- Top plate of a laser-and-camera box under an inspection beam. The optics take their position from it, and it closes the box. 20 a year.
- Datum: centre of its top; X across the box, Y along it.
- Beam lugs above, 18 mm thick, span 210 mm in X and reach Y = ±195. They have 9 mm holes at X = ±25 and ±78, Y = ±180, and 5.5 mm holes at X = ±44 and ±64, Y = ±114. 6 mm pins sit at (0, −176) and (0, 164).
- Below hangs a case, 186 × 336 mm over its end plates, with M4 threads at X = ±89, Y = 0 and ±130.
- Two hangers for the optics have M4 threads at X = ±28, Y = ±145, and a 4 mm pin each at (0, ±145).
- Two M16 × 1.5 cable glands at (0, ±16). They stand in a 70 mm hole through the beam, centred on the datum.
- About 7 kg hangs from it, shaken at 200 mm/s. The box must stay dust-tight. With the box off the beam, the case must come off without moving the optics.

This plate is the datum of the box, so stiffness and pin holes matter more than weight. It is 20 mm 6061, laser-cut to 208 × 384 mm, then drilled, reamed and tapped.

Case and optics hang from separate screws. Once the box is off the beam, the case can be taken off without moving the laser or camera on this plate. All these M4 screws are countersunk, because the beam lies flat on top.

The two pins toward the beam sit at unequal distances, so a box cannot be fitted the wrong way round. Below, one hanger gets a round pin hole and the other a slot that takes up the error in their distance. Both are made in one holding.

Holes inside the case's outline could let in dust. The M5 threads are therefore blind, 14 mm deep with 4 mm left under the drill. The M8 threads go right through, but lie outside the case. The four M4 holes for the hangers go through inside it, so their screws get liquid gasket under the heads.

CAD program (CadQuery, mm):

```python
"""Sensor flange. The datum of a box: it is dowelled to the beam, and the optics are dowelled to it."""

import math
import cadquery as cq

LEAD_IN = 0.5  # chamfer at reamed holes
LUG_BOLT_Y, LUG_BOLTS, LUG_SCREWS = 180, (-78, 78), (-25, 25)
LUG_ROOT_Y, LUG_ROOT_SCREWS = 114, (-64, -44, 44, 64)
GLAND_Y = 16
FLANGE_L, FLANGE_W, FLANGE_T = 208, 384, 20
CASE_W = 186
CASE_WALL = 8
CASE_EDGE = (CASE_W - CASE_WALL) / 2
CASE_SCREWS = [(x, y) for x in (-CASE_EDGE, CASE_EDGE) for y in (-130, 0, 130)]
BOX_DOWELS, BOX_DOWEL_DEEP = [(0, -176), (0, 164)], 8  # between flange and beam
BENCH_L = 280
HANGER_T = 10
HANGER_SCREWS = (-28, 28)
SMALL_DOWEL_DEEP = 7
HANGER_Y = (BENCH_L + HANGER_T) / 2
PITCH = {3: 0.5, 4: 0.7, 5: 0.8, 6: 1, 8: 1.25, 10: 1.5, 12: 1.75}
CLEARANCE = {3: 3.4, 4: 4.5, 5: 5.5, 6: 6.6, 8: 9, 10: 11, 12: 13.5}
COUNTERSINK = 2.24  # ISO 10642 head over thread size


def tapped(part, points, d, depth):
    """Blind tapped holes, with the core hole drilled deeper than the thread."""
    pitch = PITCH[d]
    part = part.pushPoints(points).hole(d, depth)
    return part.pushPoints(points).hole(d - pitch, depth + math.ceil(2.5 * pitch))


def reamed(part, points, d, depth):
    """Blind reamed holes with a lead-in chamfer."""
    part = part.pushPoints(points).cskHole(d, d + 2 * LEAD_IN, 90, depth)
    return part.pushPoints(points).hole(d - 0.2, depth + 0.5)


FLANGE_HANGER_SCREWS = [(x, y) for x in HANGER_SCREWS for y in (-HANGER_Y, HANGER_Y)]

rows = (-LUG_BOLT_Y, LUG_BOLT_Y)
flange = (
    cq.Workplane("XY")
    .rect(FLANGE_L, FLANGE_W)
    .extrude(-FLANGE_T)
    .edges("|Z")
    .fillet(5)
    .pushPoints([(x, y) for x in LUG_BOLTS for y in rows])
    .hole(CLEARANCE[8])
    .pushPoints([(x, y) for x in LUG_SCREWS for y in rows])
    .hole(8)
    .pushPoints(CASE_SCREWS + FLANGE_HANGER_SCREWS)
    .cskHole(CLEARANCE[4], COUNTERSINK * 4, 90)
    .pushPoints([(0, -GLAND_Y), (0, GLAND_Y)])
    .hole(16)
)
flange = tapped(flange, [(x, y) for x in LUG_ROOT_SCREWS for y in (-LUG_ROOT_Y, LUG_ROOT_Y)], 5, 14)
flange = reamed(flange, BOX_DOWELS, 6, BOX_DOWEL_DEEP)

# Hanger dowels in the underside: a reamed hole, and a slot that points to it and takes up the error of their distance.
underside = cq.Plane(origin=(0, 0, -FLANGE_T), xDir=(0, 1, 0), normal=(0, 0, -1))
flange = reamed(flange.copyWorkplane(cq.Workplane(underside)), [(-HANGER_Y, 0)], 4, SMALL_DOWEL_DEEP)
flange = flange.pushPoints([(HANGER_Y, 0)]).slot2D(4 + 2, 4 + 0.02).cutBlind(-SMALL_DOWEL_DEEP)

result = flange
```
